- Front cover of an upright drive unit with a moving slider inside. It keeps fingers and drips off the screw.
- Datum: centreline, and the face that carries the rail; "forward" is measured from that face.
- Seats on two end plates, 9 mm thick, whose outer faces are 343 mm apart. Their front edges are 57.5 forward out to ±22, and fall to 53.5 at ±41. Each has M3 threads at ±15.5, in the middle of its thickness.
- Behind it: a motor to 57.2 forward within ±17, and the slider to 52 forward.
- Beside it the slider's ears run up and down, with inner faces at ±42.
- A tool plate runs in front, its back 68 forward.
- A hand may press on it with 50 N.
- One per robot, 300 a year.

The ears leave 84 mm, so the cover is 82 mm wide, with 1 mm free at each side. Its inner face follows the end plates and passes 0.3 mm in front of the motor.

It is held only at its ends, 334 mm apart, so the section has to give the stiffness. A flat strip 2.5 mm thick has about 107 mm⁴, and 50 N in the middle would push it in by 5.3 mm, which leaves 0.2 mm to the slider. Dropping both edges by 4 mm raises that to roughly 440 mm⁴, and it would give 50 × 334³/(48 × 69,000 × 440) = 1.3 mm. The gap to the slider is 1.5 mm at the edges, so under a push on the centreline it would just stay clear, with no more to spare than the flat strip. A push at an edge would also twist the cover, by 50 × 41 × 334/(4 × 26,000 × 420) = 0.016 rad or another 0.6 mm there, and press it onto the moving slider: 2.5 mm thick, the cover would lack 0.4 mm. So it is 3.5 mm thick, with the extra on the outside. That makes about 750 mm⁴, and it bends by 0.75 mm; the twist falls to 50 × 41 × 334/(4 × 26,000 × 1,120) = 0.006 rad or 0.24 mm. A pushed edge thus gives 1.0 mm and stays 0.5 mm clear of the slider. Near the top it touches the motor first, which does no harm, as the motor's body stands still.

That crown is the same all along, which suits an extruded 6063 section, sawn to 343 mm. Four 3.4 mm holes are drilled in a jig. The outside stands 61 mm forward and leaves 7 mm to the tool plate.

CAD program (build123d, mm):

```python
"""Z cover, lying down: x runs up the drive unit, from 115 above the cover's lower end; y runs across from the centreline, z forward from the face that carries the rail."""

from collections import namedtuple
from build123d import *

UP = (0, 0, 1)
DOWN = (0, 0, -1)
FRONT = (0, -1, 0)
SIDES = (1, -1)
CLEARANCE = {3: 3.4, 4: 4.5, 5: 5.5, 6: 6.6}
Rail = namedtuple("Rail", "width height pitch top gap block_w block_l steel_l along across deep")
RAIL_15 = Rail(15, 10, 40, 16, 4, 32, 42.1, 26.7, 20, 25, 4)  # miniature profile rail 15
Guide = namedtuple("Guide", "plane rail length lanes blocks pose half grip")  # pose, half: middle and half length of what slides; grip: under its screws' heads
Z_STROKE = 100
HEAD_X, Z_BACK_Y, Z_HOME = -143, 412, 446
Z_GUIDE = Guide(Plane((HEAD_X, Z_BACK_Y, Z_HOME - Z_STROKE / 2), x_dir=UP, z_dir=FRONT), RAIL_15, 200, (0,), 22, Z_STROKE / 2, 37, 2.5)
Z_LOW, Z_END_T = 290, 9
Z_HIGH = 615
Z_COVER_HALF, Z_COVER_FLAT, Z_COVER_W, Z_COVER_DROP, Z_COVER_T, Z_COVER_SCREW_V = 41, 22, 61, 4, 3.5, 15.5  # so thick that a push at an edge doesn't reach the slider
Z_MID = Z_GUIDE.plane.origin.Z


def facing(points, way, frame=Location()):
    """Places at the points, with -z along the way that a drill or a screw goes in."""
    frame = frame.location if isinstance(frame, Plane) else frame
    return [frame * Plane(p, z_dir=-Vector(way)).location for p in points]


def hole(points, way, *steps):
    """Cuts a round hole at each point; steps are (diameter, depth) along its wall."""
    wall = [(d / 2, 0, -deep) for d, deep in steps]
    floor = [(0, 0, wall[-1][2])] if steps[-1][0] else []
    tool = Solid.revolve(Face(Wire.make_polygon([(0, 0, 0), *wall, *floor])), 360, Axis.Z)
    with Locations(*facing(points, way)):
        add(tool, mode=Mode.SUBTRACT)


def drilled(points, way, d, deep):
    hole(points, way, (d, 0), (d, deep))


def outline(*corners, mode=Mode.ADD):
    """A polygon in a sketch; a corner (x, y, r) is rounded."""
    face = Face(Wire.make_polygon([c[:2] for c in corners]))
    for x, y, r in (c for c in corners if len(c) > 2):
        face = face.fillet_2d(r, [face.vertices().sort_by_distance((x, y, 0))[0]])
    add(face if face.normal_at().Z > 0 else -face, mode=mode)


def both_sides(*half):
    """Corners of an outline that is symmetric about x = 0, from those on the right."""
    return [*half, *((-c[0], *c[1:]) for c in reversed(half))]


def crown(inset):
    """Right half of the Z cover's outer line, or of one inside it."""
    return (Z_COVER_HALF, Z_COVER_W - Z_COVER_DROP - inset), (Z_COVER_FLAT, Z_COVER_W - inset)


def z_cover_section():
    (edge, ridge), (inner_edge, inner_ridge) = crown(0), crown(Z_COVER_T)
    with BuildSketch() as section:
        outline(*both_sides(inner_ridge, (*inner_edge, 0.5), (*edge, 1), (*ridge, 30)))
    return section.sketch


Z_COVER_HOLES = [(z - Z_MID, s * Z_COVER_SCREW_V, Z_COVER_W) for z in (Z_LOW - Z_END_T / 2, Z_HIGH + Z_END_T / 2) for s in SIDES]

with BuildPart() as cover:
    with BuildSketch(Plane.YZ.offset(Z_LOW - Z_END_T - Z_MID)):
        add(z_cover_section())
    extrude(amount=Z_HIGH - Z_LOW + 2 * Z_END_T)
    drilled(Z_COVER_HOLES, DOWN, CLEARANCE[3], Z_COVER_T)

result = cover.part
```
